- Job: one of two washers that turn with a motor shaft and squeeze a brake star between friction linings.
- Shaft: Ø25, with a lengthwise groove 3 mm wide and 1.4 mm deep.
- Lining: a ring Ø35 × Ø25.3, bonded to one face.
- Other face: a disc spring presses on one washer at Ø40, with up to 445 N; a circlip on the shaft backs the other.
- Torque: each washer passes up to 2.7 N m to the shaft, in both directions, when the brake slips.
- Room: a locking pin's head comes within 23 mm of the shaft's axis.
- Dry, inside a closed joint. 9,000 a year.

Each washer has to slide along the shaft but not turn on it. I laser cut it from 1.21 mm spring steel, with an inner tab 2.75 mm wide that enters the 3 mm groove and stops 0.15 mm short of its floor.

The tab is the weak place. 2.7 N m at a radius of 11.8 mm is about 230 N, on a flank 1.2 mm high and 1.21 mm thick. That is some 160 MPa, which spring steel bears easily.

The outside is Ø40.5, so the spring's edge at Ø40 rests fully on the washer. It leaves 2.7 mm to the pin's head. The bore is Ø25.2, free to slide. The same blank serves on both sides of the star.

CAD program (CadQuery, mm):

```python
"""Arm brake washer."""

import cadquery as cq

BEARINGS = {6801: (12, 21, 5), 6803: (17, 26, 5), 6805: (25, 37, 7)}
WASHER_T = 1.21
ARM_SET = dict(bearing=6805, tab=1.4, cone_d=40)
KEY = 3

journal, bearing_d, bearing_w = BEARINGS[ARM_SET["bearing"]]

tab = (
    cq.Workplane("XY", origin=(journal / 2 - ARM_SET["tab"] + 0.15, 0, 0))
    .box(2, KEY - 0.25, WASHER_T, centered=(False, True, False))
)

washer = (
    cq.Workplane("XY")
    .circle(ARM_SET["cone_d"] / 2 + 0.25)
    .circle(journal / 2 + 0.1)
    .extrude(WASHER_T)
    .union(tab)
)

result = washer
```
